- Vented trim over the camera of a small quadcopter; it changes with each season's look.
- Datum: craft's centre on the floor; y to the nose, z up.
- Sits on a 0.8 mm plastic roof: crown at z 34.9 over y = 0, rising 7.5 degrees to the nose, curved across at 40 mm radius.
- Roof slots: 1.2 mm in x by 2.9 mm in y, centred at (±6.2, 11.5), with collars that end at z 34.3.
- Ribs under the roof: 0.8 mm thick, centred at x ±5.3; they run down past the collars to below z 31, and their front ends stand at y 10.6.
- Roof sockets: 1.3 mm across, 0.4 mm deep, at (±3.1, 13.0) and (±6.4, 8.9).
- Lens front centre at (0, 18.5, 31); stay behind y 18.
- Top no higher than z 42.
- Goes on from above without tools and stays on in knocks.
- 50,000 a year.

The brow carries no load but must snap on and survive knocks, which PP does well. It is injection moulded, parted along its own curve.

It is a 0.8 mm vault of 19 mm radius that falls 3 degrees to the nose, with its highest point at z 39. Six vents, three a side, open it.

Two hooks, 0.85 mm thick at the root, drop through the roof's slots and catch under the collars with 0.35 mm barbs. The barbs point inward and lie under two of the vents, so the mould forms them straight through those openings and needs no slide. Snapping in strains the root by about 1.5 x 0.85 x 0.35 / 2.75² = 6 percent, which PP takes for a few fittings.

The hooks are 2.2 mm wide and centred at y 11.8, 0.3 mm ahead of the slots' middle, so that they pass in front of the ribs under the roof. Hooks 2.8 mm wide in the middle of the slots would reach back to y 10.3, 0.3 mm into the ribs, whose sides would hold them out by more than the barbs' 0.35 mm, and they couldn't catch. These reach back only to y 10.86, clear the ribs by nearly 0.3 mm and keep 0.1 mm to the slots' front ends.

Four 1.1 mm feet stand in the roof's sockets. They carry side knocks, which would otherwise bend the hooks. The upper outer edge is rounded by 0.3 mm.

The model, in FreeCAD:

```python
"""Canopy brow."""

import math
import FreeCAD as App
import Part
from FreeCAD import Vector

WALL = 0.8
SKIRT_Z = 21.0
ROOF_Z = 34.9
ROOF_R = 40.0
ROOF_SLOPE = 7.5
BROW_Z, BROW_R, BROW_SLOPE, VENT_EDGE = 39.4, 19.0, -3, 5.65
HOOK_L, HOOK_T, HOOK_BARB, HOOK_LEAN, HOOK_PLAY, HOOK_DRAFT = 3.0, 0.85, 0.35, 0.05, 0.1, 3  # the trim's snap hooks
BROW_HOOK_Y = 11.8  # 0.3 ahead of the slots' middle, to clear the ribs under the roof
BROW_HOOK_Z = 34.3
BROW_HOOK_W = 2.2
BROW_FEET = [(3.1, 13.0), (6.4, 8.9)]
BROW_FOOT_D = 1.1
BROW_HOOKS = [
    App.Placement(Vector(VENT_EDGE, BROW_HOOK_Y, BROW_HOOK_Z), App.Rotation(Vector(0, 0, 1), 180)),
    App.Placement(Vector(-VENT_EDGE, BROW_HOOK_Y, BROW_HOOK_Z), App.Rotation()),
]


def mirrored(half):
    """A closed outline from its right half."""
    return half + [(-x, y) for x, y in half[::-1] if x]


def prism(points, way):
    """A closed polygon, extruded along the vector way."""
    return Part.Face(Part.makePolygon(points + points[:1])).extrude(way)


def upright(shape):
    """The vertical edges of a prism that stands on the plane XY."""
    return [e for e in shape.Edges if e.BoundBox.ZLength > 1]


def rib(outline, width, top, draft):
    """A rib in the plane XZ, so wide at the height top, and drafted downward."""
    low = min(z for _, z in outline) - 1
    lean = math.tan(math.radians(draft))
    web = prism([Vector(x, -width, z) for x, z in outline], Vector(0, 2 * width, 0))
    section = mirrored([(width / 2 - lean * (top - low), low), (width / 2 + lean, top + 1)])
    return web.common(prism([Vector(-10, y, z) for y, z in section], Vector(20, 0, 0)))


def vault(height, radius, slope, lift=0.0):
    """All that lies under a barrel roof with its crown at this height over y = 0, rising to the nose by slope."""
    r = radius + lift
    x = r * math.cos(math.radians(40))
    z = height - radius + r * math.sin(math.radians(40))
    right, crown, left = Vector(x, -40, z), Vector(0, -40, height + lift), Vector(-x, -40, z)
    arc = Part.Arc(right, crown, left).toShape()
    sides = Part.makePolygon([left, Vector(-x, -40, 0), Vector(x, -40, 0), right])
    roof = Part.Face(Part.Wire([arc] + sides.Edges)).extrude(Vector(0, 80, 0))
    return roof.rotated(Vector(0, 0, height), Vector(1, 0, 0), slope)


def brow_feet(d):
    """The brow's four feet: half a wall deep, they take side knocks off the hooks."""
    under_brow = vault(BROW_Z, BROW_R, BROW_SLOPE, -WALL / 2)
    under_roof = vault(ROOF_Z, ROOF_R, ROOF_SLOPE, -WALL / 2)
    return [
        Part.makeCylinder(d / 2, 20, Vector(x, y, SKIRT_Z)).common(under_brow).cut(under_roof)
        for x, y in mirrored(BROW_FEET)
    ]


def hook(width):
    """A snap hook whose barb points along x, and catches under z = 0."""
    tip = HOOK_LEAN + HOOK_BARB
    return rib([(0, HOOK_L), (HOOK_LEAN, -HOOK_PLAY), (tip, -HOOK_PLAY), (tip, -0.5), (-0.05, -1.3), (-0.55, -1.3), (-HOOK_T, HOOK_L)], width, HOOK_L, draft=HOOK_DRAFT)


vents = [[(0.5, 9.3), (2.5, 9.3), (2.5, 15.9), (0.5, 16.4)], [(3.75, 9.5), (VENT_EDGE, 9.5), (VENT_EDGE, 13.9), (3.75, 15.2)], [(7.2, 9.9), (9.4, 9.9), (9.4, 11.2), (7.2, 13.3)]]

front = [Vector(x, y, SKIRT_Z) for x, y in [(-5.5, 15.8), (0, 17.4), (5.5, 15.8)]]
back = [Vector(x, y, SKIRT_Z) for x, y in [(10.1, 8.6), (0, 7.8), (-10.1, 8.6)]]
plan = Part.Wire([
    Part.Arc(*front).toShape(),
    Part.makeLine(front[2], Vector(10.0, 11.7, SKIRT_Z)),
    Part.makeLine(Vector(10.0, 11.7, SKIRT_Z), back[0]),
    Part.Arc(*back).toShape(),
    Part.makeLine(back[2], Vector(-10.0, 11.7, SKIRT_Z)),
    Part.makeLine(Vector(-10.0, 11.7, SKIRT_Z), front[0]),
])
brow = Part.Face(plan).extrude(Vector(0, 0, 20))
brow = brow.makeFillet(0.8, [e for e in upright(brow) if abs(e.CenterOfMass.x) > 9])

for vent in vents:
    for side in (1, -1):
        slot = prism([Vector(side * x, y, SKIRT_Z) for x, y in vent], Vector(0, 0, 20))
        brow = brow.cut(slot.makeFillet(0.45, upright(slot)))

brow = brow.common(vault(BROW_Z, BROW_R, BROW_SLOPE))
brow = brow.cut(vault(BROW_Z, BROW_R, BROW_SLOPE, -WALL))

# round the outer rim of the top face
top_face = [f for f in brow.Faces if isinstance(f.Surface, Part.Cylinder) and abs(f.Surface.Radius - BROW_R) < 1e-4][0]
brow = brow.makeFillet(0.3, top_face.OuterWire.Edges)

hooks = [hook(BROW_HOOK_W).transformed(place.toMatrix()) for place in BROW_HOOKS]
result = brow.fuse(brow_feet(BROW_FOOT_D) + hooks).removeSplitter()
Part.show(result)
```
